Under a drone's hub, two lithium polymer packs lie flat on each other between an upper and a lower shelf, both the same piece. Each pack is 158 mm long, 66 wide and 22 high, and 430 g. From the shelf's centre, with x along the packs, M3 pillars stand at x ±68, y ±38 mm and hold the shelves 48 mm apart; through the same holes they join 8 mm posts above and the camera mount's dampers below. A 16 mm strap runs under the lower shelf, up round the packs' ends, and through and over the upper shelf. A hard landing doubles the packs' weight to 17 N. The packs' thin sleeves mustn't be cut, nor shorted if they chafe. The yearly need is 600.

Because a chafed pack may touch the shelf, it is made of phenolic laminate, which insulates. A router cuts the whole outline and every window from 2 mm sheet, so one flat piece serves above and below.

The plate is 158 × 88 mm: as long as the packs, and wide enough to leave 4.4 mm of laminate outside the pillar holes, or 3.9 at the faces, where its edges are broken. Two windows of 12 × 22 mm at x ±66 let the 16 mm strap through with 3 mm to spare on each side. Only the upper shelf uses them.

Six windows of 34 × 20 mm save about 11 g a shelf. They leave 48 mm of width at mid-length, with a section modulus of 31 mm³ once the edges are broken. There 17 N spread over the 136 mm between pillars gives 17 × 136 / 8 / 31 = 9 MPa, which is little for this laminate. Window corners have radii of 3 and 4 mm, and the outer ones 6 mm.

Every edge of outline and windows is broken by 0.5 mm on both faces, since either face may lie against a pack. Left square and sharp, the edges could cut the packs' sleeves: the lower pack lies right on those of the windows. The router breaks them with a 90° cutter, and the plate is turned over for its second face.

The model, in CadQuery:

```python
"""Battery shelf."""

import cadquery as cq

CLEAR = {2: 2.2, 2.5: 2.7, 3: 3.2, 4: 4.2}
PLATE_T = 2
WINDOW_CORNER = 4
POST_X = 68
POST_Y = 38
POSTS = [(sx * POST_X, sy * POST_Y) for sx in (1, -1) for sy in (1, -1)]
SHELF_L, SHELF_W, SHELF_CORNER = 158, 88, 6
SHELF_EDGE = 0.5  # broken on both faces, so that neither cuts a pack's sleeve
SHELF_WINDOW, SHELF_WINDOW_PITCH = (34, 20), (41, 46)
STRAP_W = 16
STRAP_WINDOW = (12, 22)
STRAP_WINDOW_X = 66

windows = (
    cq.Workplane("XY")
    .rarray(*SHELF_WINDOW_PITCH, 3, 2)
    .rect(*SHELF_WINDOW)
    .extrude(PLATE_T)
    .edges("|Z")
    .fillet(WINDOW_CORNER)
)
strap_windows = (
    cq.Workplane("XY")
    .rarray(2 * STRAP_WINDOW_X, 1, 2, 1)
    .rect(*STRAP_WINDOW)
    .extrude(PLATE_T)
    .edges("|Z")
    .fillet((STRAP_WINDOW[1] - STRAP_W) / 2)
)

shelf = (
    cq.Workplane("XY")
    .rect(SHELF_L, SHELF_W)
    .extrude(PLATE_T)
    .edges("|Z")
    .fillet(SHELF_CORNER)
    .cut(windows)
    .cut(strap_windows)
    .faces("|Z")
    .edges()
    .chamfer(SHELF_EDGE)
    .faces(">Z")
    .workplane(origin=(0, 0, 0))
    .pushPoints(POSTS)
    .hole(CLEAR[3])
)

result = shelf
```
